A camera ball tilts between two cheeks, and on each side this part joins the ball's sintered nylon shell to a 30 x 42 x 7 mm ball bearing. The bearing's outer face lies in the ball's flat side, 59 mm from the centre; further in, the same part holds either a motor stator (40 mm outside, 10 mm stack, windings 36.6 mm across standing out 3 mm at each end) or a 40 x 7 mm encoder reader, concentric with the bearing. The cameras begin 31 mm from the centre, a hard landing puts about 20 N on each side, and 20 are needed a year.

A motor with a narrow air gap and a thin bearing need true, concentric seats, which sintered nylon can't hold. So each side gets a turned aluminium sleeve, bonded into the shell, which also draws heat from the windings.

The bearing seat is 41.99 mm, 0.01 under the outer ring, and 7 mm deep. Behind it the bore narrows to 38 mm for 5.5 mm. That one step stops the bearing on one side and the stator's stack on the other, and the 36.6 mm winding fits inside it with 2.5 mm left to the bearing. The inner bore, 40.05 mm by 13.5 mm, takes stator or reader with room for adhesive, so both sides use the same piece.

Outside, a 48 mm barrel gives a 3 mm wall at the bearing. A flange of 58 x 2 mm sets the depth. At 26 mm long it stops 2 mm short of the cameras.

The part in CadQuery (millimetres):

```python
"""Tilt hub. z = 0 is its outer face, in the ball's flat side 59 mm from the centre; z points inward, to the cameras."""

import cadquery as cq

SEAT_GRIP = 0.01  # a bearing's seat in aluminium is so much under its outer ring, as M7 is
TILT_HUB = [(58, 2), (48, 24)], [(42 - SEAT_GRIP, 7), (38, 5.5), (40.05, 13.5)]
EDGE = 0.4  # lead-in chamfer on every outer corner that has room for it


def turned(steps):
    """Coaxial cylinders of (diameter, length), stacked up from z = 0."""
    body, z = cq.Workplane("XY"), 0
    for diameter, length in steps:
        body = body.union(cq.Workplane("XY", origin=(0, 0, z)).circle(diameter / 2).extrude(length))
        z += length
    return body


outer, inner = TILT_HUB

result = (
    turned(outer)
    .cut(turned(inner))
    # both corners of the bore's narrow shoulder
    .edges(cq.selectors.RadiusNthSelector(0))
    .chamfer(EDGE)
    # mouth of the bearing's seat
    .faces("<Z")
    .edges(cq.selectors.RadiusNthSelector(0))
    .chamfer(EDGE)
    # inner end, outside and bore
    .faces(">Z")
    .edges()
    .chamfer(EDGE)
)
```
